Under each wing root of a drone hangs a 4.5 kg store, and this part holds it to the wing's spar. Datum: the spar sleeve's axis.
- Sleeve: carbon tube ø28, running across the aircraft. It is pushed through this part at assembly and bonded.
- The store seats 21.3 mm below the axis and takes two M5 screws from below, 26 and 126 mm ahead of it. The screws enter 10 to 13 mm.
- The store's middle is 151 mm ahead of the axis. Limit load 3.8 g: 168 N down.
- Two ø8 cables cross 38 and 82 mm ahead, with their centres 1.3 mm below the axis.
- The upper wing skin is 18 mm above the axis.
- The part passes through a slot in the lower skin and is bonded there.
- Outdoors; 120 a year.

The load hangs well ahead of the spar, so this is a cantilever with an eye at its root. I mill it from 6061-T6 flat bar, 14 mm wide, with the whole outline in one plane, and tap it from the sole.

The arm is 13 mm deep. That gives the screws their full entry and leaves about 3 mm under the cables. The worst section is at the rear thread: 168 N x 125 mm = 21 N m on 9 x 13 mm of metal is 83 MPa, against a yield of 240.

The eye's outside radius is 16.8 mm, which stays over 1 mm under the upper skin. Its bore is 28.25 mm, with a 0.5 mm lead-in at both sides, so the sleeve enters without scraping off the adhesive. The moment on that bond is 168 x 151 mm = 25 N m. A 6.5 mm fillet eases the corner where the arm meets the eye.

Bare aluminium corrodes where it touches carbon in the wet, and the adhesive between them is only 0.125 mm thick, with nothing to centre the sleeve. So I have the beam anodised all over, 10 µm thick, after it is tapped and before it is bonded. The film insulates it even where the sleeve lies against the bore, and narrows the bore by only 0.01 mm. It is left unsealed, because adhesive grips a sealed film poorly.

CAD program (CadQuery, mm):

```python
"""Payload beam, 6061-T6, anodised all over before it is bonded to the carbon sleeve."""

import cadquery as cq

BOSS_WALL = 2.8
SOCKET_PLAY = 0.25
LEAD_IN = 0.5
MAIN_SPAR = (946, 6.3, 24, 16)
SLEEVE = (*MAIN_SPAR[:2], 28, 24.1)
RACK_Y = 870
RACK_PITCH = 100
RACK_SOLE = -15
BEAM_WIDE, BEAM_DEEP, BEAM_TOE, BEAM_ROUND, BEAM_FILLET = 14, 13, 10, 3, 6.5
BEAM_EYE = SLEEVE[2] / 2 + BOSS_WALL
BEAM_ENDS = (RACK_Y - RACK_PITCH / 2 - BEAM_TOE, SLEEVE[0] + BEAM_EYE)


def make_payload_beam():
    """Its eye is bonded on the main spar's sleeve, and its arm runs forward under the motor's cables; X aft, Y up, with the sleeve's axis at X = 946, Y = 6.3."""
    (front, rear), (y, z) = BEAM_ENDS, SLEEVE[:2]
    eye, top = y - BEAM_EYE, RACK_SOLE + BEAM_DEEP
    bore = SLEEVE[2] + SOCKET_PLAY
    beam = (
        cq.Workplane("XY")
        .moveTo(eye, z)
        .lineTo(eye, top)
        .lineTo(front, top)
        .lineTo(front, RACK_SOLE)
        .lineTo(rear, RACK_SOLE)
        .lineTo(rear, z)
        .threePointArc((y, z + BEAM_EYE), (eye, z))
        .close()
        .extrude(BEAM_WIDE / 2, both=True)
    )
    beam = beam.edges(cq.selectors.NearestToPointSelector((eye, top, 0))).fillet(BEAM_FILLET)
    beam = beam.edges("|Z and (<X or <Y)").fillet(BEAM_ROUND)
    for side in (">Z", "<Z"):
        beam = (
            beam.faces(side)
            .workplane(origin=(y, z, 0))
            .cskHole(bore, bore + 2 * LEAD_IN, 90)
        )
    return (
        beam.faces("<Y")
        .workplane(origin=(RACK_Y, RACK_SOLE, 0))
        .rarray(RACK_PITCH, 1, 2, 1)
        .hole(5, BEAM_DEEP)     # M5
    )


result = make_payload_beam()
```
